Two windings of a 12 V solenoid share one spool, which must also anchor the ends of three supply leads.

Datum: the rear cover's inner face.
- Front cover 50 mm away; shell bore 43 mm, with a 0.125 mm film still to go round the coil.
- Slides over a 24 mm brass tube.
- Inner coil: 143 turns, 1.164 mm over enamel, four layers. Outer coil: 874 turns, 0.387 mm, eight layers. Each is covered by 0.12 mm of tape.
- Three brass splices in a row 15.7 mm off axis, 4.4 mm apart, pointing rearward: 2.7 mm necks, 3.3 mm heads 2.1 mm high. A tug on a lead must not reach the coils, and the splices must not touch.
- Opposite them, 16 mm off axis, the cover has a locating hole, 3 mm across and 3 mm deep.
- Coil up to 155 °C; potted in epoxy.
- 20,000 a year.

Heat picks the material: glass-filled PPS keeps its shape at 155 °C and moulds in thin walls.

The outer coil needs 110 turns a layer at 0.39 mm, so the winding space is 43 mm long. On a 26.2 mm core the coils and tapes build to 42.2 mm, just inside 42.3 mm flanges. The bore is 24.2 mm in the middle and opens both ways by half a degree of draft, which leaves a wall of 1 mm, thinning to 0.8 at the ends.

Behind the rear flange the tube runs on 4.4 mm. There a block holds three cells, each 3.4 mm wide with about 1 mm between them. Each splice's neck is pressed through a 2 mm floor until its head bears on it, so the floor takes the tug. The cells open through the flange for the coil ends.

Two slides form the winding space, and the one on the leads' side also draws the cells. A tapered peg enters the cover's hole and sets the angle. Without the peg it is 49.8 mm long, 0.2 mm less than the space between the covers.

The model, in build123d:

```python
"""Bobbin."""

import functools
import math
from build123d import *

rear_in, front_in = 5, 55  # stations of the covers' inner faces
pot_hole_r = 16
core_d, bobbin_bore, flange_d, bobbin_play = 26.2, 24.2, 42.3, 0.2
flange_t, flange_taper, root_r, tube_taper, bobbin_draft = 1.2, 0.25, 0.4, 0.1, 0.5
block_w, block_wall, cell_w = 14.4, 2, 3.4  # a cell for each splice, with walls between them
peg_tip_d, peg_root_d, peg_in = 2.5, 3.1, 2.5
winding_len = 43
bobbin_end = front_in - bobbin_play
winding_at = bobbin_end - flange_t - winding_len
bay_end = winding_at - flange_t
lead_pitch = 4.4
lead_r = 15.7
barrel_d = 2.7
barrel_press = 0.02
red_x, white_x, black_x = -lead_pitch, 0, lead_pitch
BASE = (Align.CENTER, Align.CENTER, Align.MIN)


def outline(*corners):
    """A half section through (radius, z) corners; a third number rounds that corner."""
    with BuildSketch(Plane.XZ) as section:
        Polygon(*[c[:2] for c in corners], align=None)
        for r, z, radius in (c for c in corners if len(c) == 3):
            fillet(section.vertices().sort_by_distance((r, z, 0))[0], radius)
    return section.sketch


def bobbin_outline():
    r, core, bore, length = flange_d / 2, core_d / 2, bobbin_bore / 2, bobbin_end - rear_in
    mouth, back = bore + length / 2 * math.tan(math.radians(bobbin_draft)), bay_end - rear_in
    return outline((mouth, 0), (core, 0), (core + tube_taper, back, root_r), (r, back), (r, back + flange_t - flange_taper), (core, back + flange_t, root_r), (core, length - flange_t, root_r),
                   (r, length - flange_t + flange_taper), (r, length), (mouth, length), (bore, length / 2))


def splice_cells():
    """Three slots, open toward the rim and through the rear flange; each takes a splice's head and the coil ends that run to it."""
    top = winding_at + 2 * root_r - rear_in
    with BuildPart() as cells:
        for x in (red_x, white_x, black_x):
            for y in (core_d / 2 - cell_w, flange_d / 2 + 1):
                draft = (y - lead_r) * math.tan(math.radians(bobbin_draft))
                with BuildSketch(Plane.XZ.offset(-y)):
                    with Locations((x, top)):
                        Rectangle(cell_w + 2 * draft, top - block_wall + draft, align=(Align.CENTER, Align.MAX))
            loft(ruled=True)
        Cylinder(core_d / 2, top, align=BASE, mode=Mode.SUBTRACT)
    return cells.part


def bobbin_peg():
    with BuildPart() as peg:
        with Locations((0, -pot_hole_r, -peg_in)):
            Cone(peg_tip_d / 2, peg_root_d / 2, bay_end - rear_in + peg_in, align=BASE)
    return peg.part


@functools.cache
def make_bobbin():
    """Spool whose tube runs on behind the rear flange, with a block that seats the splices and keeps them apart; a peg clocks it."""
    cells = splice_cells()
    with BuildPart() as bobbin:
        revolve(bobbin_outline(), Axis.Z)
        with BuildSketch():
            Circle(flange_d / 2)
            Rectangle(block_w, flange_d, align=(Align.CENTER, Align.MIN), mode=Mode.INTERSECT)
            Circle(core_d / 2 - root_r, mode=Mode.SUBTRACT)
        extrude(amount=bay_end - rear_in)
        add(cells, mode=Mode.SUBTRACT)
        with Locations((0, lead_r)), GridLocations(lead_pitch, 0, 3, 1):
            Cylinder((barrel_d - barrel_press) / 2, 2 * block_wall, align=BASE, mode=Mode.SUBTRACT)
        add(bobbin_peg())
    return bobbin.part


result = make_bobbin()
```
